A wooden pig rides up and down on one rod above a toy-sized cottage. This is its body; rod, snout, eyes, ears, legs and wing hinges are glued to it, the ears on its bare surface.

Datum: the rod's top end, on its axis; x right, y rearward, z up, in mm.

- Rod: 5.9 diameter, upright. The roof ridge is at z −19.5 when the rod is at the bottom of its stroke.
- Snout: oval 13 × 10, 3 thick, its back at (0, −23.9, 20.5), facing forward and 17° up.
- Eyes: 2.6 beads at (±5.3, −21.5, 27.7) on stems 1 × 5, aimed 23° outward, 41° up.
- Legs: 8.2 thick, pegs 3.9 × 7 entering at (±15.5, −10.3, 9.2), aimed 42° outward, 3° down; 118° conical heels.
- Wing hinges: leather 10 wide, 0.5 thick, entering 4.5 from lines centred on (±14.5, 2.5, 27). The lines fall 17° and splay 7° rearward; the leather rises outward at 59°.
- A hand presses down with 100 N.
- 300 a year.

Everything glued on points a different way, but the body itself can be a plain solid of revolution. I turn it from beech as an egg 43 mm across and 53 mm long, with its axis raised 25° toward the nose. Its lowest point stays about 6.5 mm above the ridge.

The rod's socket is 6 mm wide and about 12 mm deep from the belly. At 100 N its glue would see 100 / (π × 5.9 × 12) = 0.45 MPa, even without the socket's end.

The snout's seat is a flat oval 1.8 mm deep in the middle. The head's curve falls 1.3 mm at the oval's ends, so a rim remains all round. The legs' seats keep the drill's 118° point, which fits the heels. Each hinge gets a 0.6 mm kerf from a 12 mm slitting saw.

All holes are drilled in one jig. The rod's socket and a leg hole then locate the body for the snout's seat and the kerfs.

CAD program (OpenSCAD, mm):

```openscad
// Pig body.
//
// It is built about its own axis: x right, z from rump to nose, the origin in the middle of its widest section,
// which is at (0, 8, 8) from the brief's datum. The places below are given with z from the table, where the datum
// is at (0, 0, 103); from_table() brings them into the pig's own frame.

$fn = 96;
BODY_FN = 120;
ARC_STEP = 1;  // the longest chord in the profile

GLUE_GAP = 0.1;  // a side round the snout; in all at hinges and leg pegs; half of it in all at the eyes' stems
GLUE_ROOM = 0.5;
DRILL_POINT = 118;
// the middle of its widest section
PIG_Y = 8;
PIG_Z = 111;
PIG_TILT = 25;
PIG_ARCS = [[30, 25], [15.3, 65], [20, 5], [90, 15]];  // rump, haunch, waist, flank; the head closes it
SNOUT_W = 13;
SNOUT_H = 10;
SNOUT_T = 3;
SNOUT_SEAT = 1.8;
SNOUT_RISE = 17;
EYE_D = 2.6;
EYE_TURN = 23;
EYE_RISE = 41;
EYE_PROUD = 0.6;
EYE_STEM = 1;
EYE_STEM_L = 5;
LEG_ROOT = [17.5, -12.5, 112];  // the middle of its widest section
LEG_TURN = 42;
LEG_DIP = 3;
LEG_D = 8.2;
LEG_HEEL_R = 3;
LEG_PEG = 4;
LEG_PEG_L = 7;
LEG_SEAT = 8.4;
PIG_SOCKET = 14;  // the socket's depth from under the belly
ROD_TOP = 103;
HINGE_AT = [14.5, 2.5, 130];
WING_PITCH = 17;
WING_TOE = 7;
WING_LIFT = 59;
HINGE_T = 0.5;
HINGE_SEAT = 0.2;
// its round end is glued in the kerf of a slitting saw
HINGE_IN = 4.5;
HINGE_SAW = 12;
ROD_D = 6;
POINT_SLOPE = tan(90 - DRILL_POINT / 2);
HINGE_UNDER = HINGE_SEAT - HINGE_T;
HINGE_SLOT = HINGE_T + GLUE_GAP;
EYE_HOLE = [EYE_STEM + GLUE_GAP / 2, EYE_STEM_L + GLUE_ROOM];
LEG_CONE = ((LEG_D - LEG_PEG + GLUE_GAP) / 2 - LEG_HEEL_R * (1 - cos(DRILL_POINT / 2))) * POINT_SLOPE;
LEG_SUNK = LEG_CONE + LEG_HEEL_R * sin(DRILL_POINT / 2);  // from its widest section to its peg
LEG_SEAT_Z = (LEG_SEAT - LEG_PEG + GLUE_GAP) / 2 * POINT_SLOPE;  // the rim of the cone that the seat's drill leaves
LEG_HOLES = [[LEG_SEAT, LEG_D - LEG_SEAT_Z], [LEG_PEG, LEG_D + LEG_PEG_L + GLUE_ROOM]];  // diameter, depth from a leg's width above the seat

function heading(degrees) = [cos(degrees), sin(degrees)];

// The point and the course at the end of a chain of arcs.
function walk(point, course, arcs, k = 0) =
    k == len(arcs) ? [point, course] :
    let (radius = arcs[k][0], turn = arcs[k][1])
    walk(point + heading(course + turn / 2) * 2 * radius * sin(abs(turn) / 2), course + turn, arcs, k + 1);

// The chain with one more arc, which ends square to the line x = 0.
function to_middle(start, course, arcs, last_course = 180) =
    let (end = walk(start, course, arcs), turn = last_course - end[1])
    concat(arcs, [[end[0][0] / sin(abs(turn)), turn]]);

// The points along a chain of arcs, without its end.
function draw_arcs(start, course, arcs) = [
    for (k = [0 : len(arcs) - 1])
        let (
            at = walk(start, course, [for (i = [0 : 1 : k - 1]) arcs[i]]),
            radius = arcs[k][0],
            turn = arcs[k][1],
            steps = ceil(radius * abs(turn) * PI / 180 / ARC_STEP)
        )
        for (j = [0 : steps - 1])
            walk(at[0], at[1], [[radius, turn * j / steps]])[0]
];

RUMP = [0, -walk([0, 0], 0, [PIG_ARCS[0], PIG_ARCS[1]])[0][1]];
PIG_PROFILE = to_middle(RUMP, 0, PIG_ARCS);
NOSE = walk(RUMP, 0, PIG_PROFILE)[0][1];
HEAD_R = PIG_PROFILE[len(PIG_PROFILE) - 1][0];
HEAD = [0, PIG_Y - (NOSE - HEAD_R) * cos(PIG_TILT), PIG_Z + (NOSE - HEAD_R) * sin(PIG_TILT)];
EYE_SEAT = EYE_D * sqrt(2);  // the 90 degree countersink that an eye lies in, at the eye's middle
SIDES = [1, -1];  // right, left

module from_table() {
    rotate([PIG_TILT - 90, 0, 0])
        translate([0, -PIG_Y, -PIG_Z])
            children();
}

// Turns z so many degrees to the right of straight ahead, and above level.
module aim(turn, rise) {
    rotate([90 - rise, 0, turn]) children();
}

// A place on the head, z outward and x level.
module on_head(turn, rise, proud) {
    translate(HEAD)
        aim(turn, rise)
            translate([0, 0, HEAD_R + proud])
                children();
}

// Where the leg's peg enters its hole.
module leg_place(side) {
    translate([side * LEG_ROOT[0], LEG_ROOT[1], LEG_ROOT[2]])
        aim(side * LEG_TURN, -LEG_DIP)
            translate([0, 0, -LEG_SUNK])
                children();
}

// The hinge line follows the pig's flank.
module wing_place(side) {
    translate([side * HINGE_AT[0], HINGE_AT[1], HINGE_AT[2]])
        rotate([-WING_PITCH, 0, 0])
            rotate([0, 0, 90 - side * (90 + WING_TOE)])
                rotate([0, -WING_LIFT, 0])
                    children();
}

module pig_section() {
    polygon(concat(draw_arcs(RUMP, 0, PIG_PROFILE), [[0, NOSE]]));
}

// A blind hole with the drill's point, from z = 0 down.
module drilled(diameter, depth) {
    point = diameter / 2 * POINT_SLOPE;
    rotate_extrude()
        polygon([[0, -depth - point], [diameter / 2, -depth], [diameter / 2, 0], [0, 0]]);
}

// kerf for the wing's hinge
module hinge_slot() {
    translate([-HINGE_IN - GLUE_ROOM, 0, HINGE_UNDER - GLUE_GAP / 2])
        linear_extrude(HINGE_SLOT)
            hull()
                for (x = [HINGE_SAW / 2, HINGE_SAW * 3 / 2])
                    translate([x, 0]) circle(d = HINGE_SAW);
}

difference() {
    rotate_extrude($fn = BODY_FN) pig_section();

    from_table() {
        on_head(0, SNOUT_RISE, -SNOUT_SEAT)
            linear_extrude(SNOUT_T)
                scale([SNOUT_W / 2 + GLUE_GAP, SNOUT_H / 2 + GLUE_GAP])
                    circle(r = 1);

        for (side = SIDES) {
            on_head(side * EYE_TURN, EYE_RISE, EYE_PROUD) {
                drilled(EYE_HOLE[0], EYE_HOLE[1]);
                translate([0, 0, -EYE_SEAT / 2])
                    cylinder(h = EYE_SEAT / 2, r1 = 0, r2 = EYE_SEAT / 2);
            }
            leg_place(side)
                translate([0, 0, LEG_D])
                    for (hole = LEG_HOLES)
                        drilled(hole[0], hole[1]);
            wing_place(side) hinge_slot();
        }

        translate([0, 0, ROD_TOP - PIG_SOCKET])
            rotate([180, 0, 0])
                drilled(ROD_D, PIG_SOCKET);
    }
}
```
